The cover and tray of a pool robot are held together by one of these on each side, opened by hand to empty the dirt. Take the hinge axis as datum. The cover has two eyes, each 6 mm long with a 3.2 mm bore, that end 22.7 mm either side of the middle; 3 mm steel pins, 16 mm long, join them to the part. The tray's ledge is 50 mm wide. Its underside lies 21.5 mm below the axis and its top 18 mm below, and it reaches from the wall, 3.3 mm inboard of the axis, to 2.2 mm outboard. A groove 0.85 mm deep runs along its top, 1.8 mm inboard of the axis.

The recess is 87 mm wide. When the full robot is jerked out of the pool, each side takes 100 N. It must stay shut by itself and swing about 60 degrees. Sun and chlorine; 60,000 a year.

Two jobs are kept apart here: a stiff hook carries the load, and a thin tongue keeps the latch shut. The hook is 44 mm wide and 2.8 mm thick. It meets the ledge within about a millimetre of the hinge line, so a pull hardly tries to swing it open. With 100 N about 9 mm from its root it sees 900 / 57 = 16 MPa, well within ASA, which I choose for the sun.

The tongue is 30 mm wide and 1 mm thick. Its barb rides 0.6 mm up over the ledge and drops into the groove; over a free length of 8.8 mm that strains it by about 1.2%.

Two 6.6 mm knuckles start 0.3 mm outside the eyes, and their 2.97 mm holes grip the pins. The plate is 82 mm wide and flares out at the bottom for the fingers. Hook, tongue and holes all run along the hinge, so the mould opens that way. The knuckles would trap the steel in the 46 mm gap between them, so a slide forms that gap and draws out first, on the side that faces the cover's wall.

The part in build123d (millimetres):

```python
"""Latch. The right latch, about its hinge. Its hook carries the tray's ledge."""

import math
from build123d import *

DRAFT = 0.75
PIN_D = 3
SEAM_Z = 65
LATCH_WIDTH = 82
KNUCKLE_SPAN = (23, 39)
KNUCKLE_D = 6.6
BAY_X = 137
HINGE_X = 140.3
HINGE_Z = 83
LATCH = [(1.7, 6.4, 0.8), (9.2, 5.6, 4.5), (9.8, -19, 14), (15.6, -27.5, 1.2), (13, -29.2, 1.2), (6.9, -20, 16), (6.4, 3.4, 2), (1.7, 3.9, 0.8)]
CATCH_Z = 61.5
CATCH_PLAY = 0.15
LEDGE_WIDTH = 50
TONGUE, BARB_X, CATCH_BARB = (30, 1), 138.5, 0.6


def tan(degrees):
    return math.tan(math.radians(degrees))


def inset(outline, by):
    """The outline with every side moved inward; by is one distance, or one for the side after each corner."""
    by = by if isinstance(by, list) else [by] * len(outline)
    corners = [Vector(u, v) for u, v, _ in outline]
    turn = math.copysign(1, sum(corners[k - 1].cross(c).Z for k, c in enumerate(corners)))
    moved = []
    for k, (_, _, r) in enumerate(outline):
        a, b = (corners[k] - corners[k - 1]).normalized(), (corners[(k + 1) % len(corners)] - corners[k]).normalized()
        sine = turn * a.cross(b).Z
        corner = corners[k] + (b * by[k - 1] - a * by[k]) / sine
        moved.append((corner.X, corner.Y, r and max(r - math.copysign(1, sine) * (by[k - 1] + by[k]) / 2, 0.3)))
    return moved


def sketch(outline, height=0, plane=Plane.XY):
    """The face inside an outline."""
    corners = [plane.from_local_coords((u, v, height)) for u, v, _ in outline]
    bends = []
    for k, (_, _, r) in enumerate(outline):
        at = corners[k]
        back, on = (corners[k - 1] - at).normalized(), (corners[(k + 1) % len(corners)] - at).normalized()
        half = math.radians(back.get_angle(on)) / 2
        run = r / math.tan(half)
        bends.append((at + back * run, at + (back + on).normalized() * (r / math.sin(half) - r) if r else at, at + on * run))
    edges = []
    for k, bend in enumerate(bends):
        edges += [Edge.make_line(bends[k - 1][2], bend[0])] + ([Edge.make_three_point_arc(*bend)] if outline[k][2] else [])
    return Face(Wire(edges))


def lofted(levels, plane=Plane.XY, ruled=True):
    """A solid through (height, outline) pairs."""
    return Solid.make_loft([sketch(outline, height, plane).outer_wire() for height, outline in levels], ruled)


def prism(outline, start, end, draft=DRAFT, plane=Plane.XY):
    """An extrusion from start to end that narrows by its draft."""
    if not draft:
        return Solid.extrude(sketch(outline, start, plane), plane.z_dir * (end - start))
    return lofted([(start, outline), (end, inset(outline, abs(end - start) * tan(draft)))], plane)


def parted(outline, start, parting, end, draft=DRAFT, plane=Plane.XY):
    """An extrusion that narrows both ways from its parting line."""
    return lofted([(h, inset(outline, abs(h - parting) * tan(draft))) for h in (start, parting, end)], plane)


def peg(d, start, end, at=(0, 0), draft=DRAFT, plane=Plane.XY):
    """A round boss or core pin, d across at its start."""
    foot = Plane(plane.from_local_coords((*at, start)), z_dir=plane.z_dir * math.copysign(1, end - start))
    length = abs(end - start)
    return Solid.make_cone(d / 2, d / 2 - length * tan(draft), length, foot) if draft else Solid.make_cylinder(d / 2, length, foot)


def across(outline, reach=200):
    """A side view (y, z), extruded right across the product."""
    return prism(outline, -reach, reach, 0, Plane.YZ)


def cut(*tools):
    add(tools, mode=Mode.SUBTRACT)


def keep(tool):
    add(tool, mode=Mode.INTERSECT)


half, under, over = LATCH_WIDTH / 2, CATCH_Z - CATCH_PLAY - HINGE_Z, SEAM_Z - HINGE_Z
tip, barb = BAY_X - HINGE_X - 0.1, BARB_X - HINGE_X
hook = [(tip, under - 2.8, 0.6), (10.5, under - 2.8, 0), (9, under, 0), (tip + 1, under, 0), (tip, under - 0.8, 0)]
tongue = [(barb - 1.2, over + 0.2, 0), (barb - 0.2, over - CATCH_BARB, 0), (barb + 0.25, over - CATCH_BARB, 0), (barb + 1.05, over + 0.2, 0), (8, over + 0.2, 0),
          (8, over + 0.2 + TONGUE[1], 0), (barb - 1.2, over + 0.2 + TONGUE[1], 0.4)]
web = [(0, -2.2, 0), (8, -1, 0), (8, 2, 0), (0, 2.2, 0)]
grip, (inner, outer) = LEDGE_WIDTH / 2 - 3, KNUCKLE_SPAN
with BuildPart() as latch:
    add(parted(LATCH, -half, 0, half, 0.55, Plane.XZ))
    keep(across([(-half - 0.1, -30, 9), (half + 0.1, -30, 9), (half + 0.1, 7, 3), (-half - 0.1, 7, 3)]))
    for way in (1, -1):
        add([peg(KNUCKLE_D, way * inner, way * outer, draft=0.55, plane=Plane.XZ), prism(web, way * inner, way * outer, 0.55, Plane.XZ)])
    add(parted(hook, -grip, 0, grip, 0.55, Plane.XZ))
    add(parted(tongue, -TONGUE[0] / 2, 0, TONGUE[0] / 2, 0.55, Plane.XZ))
    cut(*(peg(PIN_D - 0.03, way * (inner + 4), way * end, draft=draft, plane=Plane.XZ) for way in (1, -1) for end, draft in ((inner, 0), (outer, -0.55))))

result = latch.part
```
